Design the ground runner for a 6.8 kg drone that lands on lawns and gravel. Two runners carry it, each held at its middle only.

- Datum: the middle of the runner.
- The holder is 29 mm wide and has a 16.2 mm bore, in which the runner is bonded.
- A rubber ball foot is pushed on each end. The balls' centres are 420 mm apart. Each has a 15.2 mm bore that stretches over the runner and ends 5 mm beyond the ball's centre.
- A landing at twice the aircraft's weight puts 33 N on each foot.
- It stays wet with moss-killing solution.
- Mass counts, as it flies.
- The maker can't cut carbon fibre.
- 80 a year.

The runner is a beam loaded at both ends and held in the middle. A tube carries that for the least mass, and stock tube needs only sawing to length. With carbon ruled out, I take phenolic laminate, which doesn't corrode.

The outside is 16 mm, which leaves 0.1 mm all round for adhesive in the holder and stretches the rubber feet by 0.8 mm. The length is 420 + 2 x 5 = 430 mm, so that the ends reach the bottom of the feet.

The wall is what remains to choose. The weakest section is at the holder's edge, 195 mm from the foot's centre. With a 1 mm wall the stress there is 33 x 195 / 166 = 39 MPa, against roughly 90 at break. A 0.5 mm wall would give 70 MPa and leave little for a crooked landing.

CAD program (CadQuery, mm):

```python
"""Skid. It lies along z with one end at z = 0, so the brief's datum, its middle, is at z = 215."""

import cadquery as cq

TUBE_WALL = 1
SKID_D = 16
SKID_SPAN = 420
BALL_SOCKET = 5
SKID_L = SKID_SPAN + 2 * BALL_SOCKET


def round_tube(d, wall, length):
    return cq.Workplane("XY").circle(d / 2).circle(d / 2 - wall).extrude(length)


def make_skid():
    return round_tube(SKID_D, TUBE_WALL, SKID_L)


result = make_skid()
```
